Inside a dry 190 mm hull bore, acetal discs are threaded on four M5 rods and clamped by nuts. Two of these discs must stand 245 mm apart, face to face, and parallel. Design what keeps them apart on each rod.

Each rod is tightened to 300 N. A battery slide between the discs can pry at their lower edges, which briefly adds up to 480 N of compression at each of the two upper rods. Don't press on the acetal with more than 20 MPa for long, or 50 MPa briefly. The holes in the discs are 5.5 mm. The rods stand 84.5 mm from the hull's axis, and the edge of the moving slide passes 7.8 mm below the centre of two of them. Dry air, up to 45 °C. We need 120 a year.

A plain tube over the rod does this job, and only its length has to be exact. It is sawn to 245 mm from standard aluminium tube, 8 mm outside with a 1 mm wall, and needs no machined features.

The 6 mm bore slips over the M5 rod with half a millimetre all round, and when centred the tube's end stands on solid acetal round the 5.5 mm hole. Pushed right to one side, with the rod's own 0.25 mm of play in the hole, it laps over the hole's edge by up to 0.5 mm and loses 2.3 of its 22 mm². On the 19.7 mm² that are left, 300 N press on the acetal with 15 MPa, and 780 N with 40, within both limits.

As a free strut the tube would buckle at π² × 69,000 × 137 / 245² = 1.55 kN, twice the highest load. Its radius of 4 mm leaves 3.8 mm to the passing slide.

The model, in OpenSCAD:

```openscad
// Middle spacer.

$fn = 96;

DISCS = [90, 227, 480];  // front faces
RACK_DISC = 8;
SPACER_D = 8;
SPACER_WALL = 1;
bay = 1;
BAY = [DISCS[bay] + RACK_DISC, DISCS[bay + 1]];

eps = 0.01;

module tube(length) {
    rotate([90, 0, 90])
        difference() {
            cylinder(d = SPACER_D, h = length);
            translate([0, 0, -eps])
                cylinder(r = SPACER_D / 2 - SPACER_WALL, h = length + 2 * eps);
        }
}

tube(BAY[1] - BAY[0]);
```
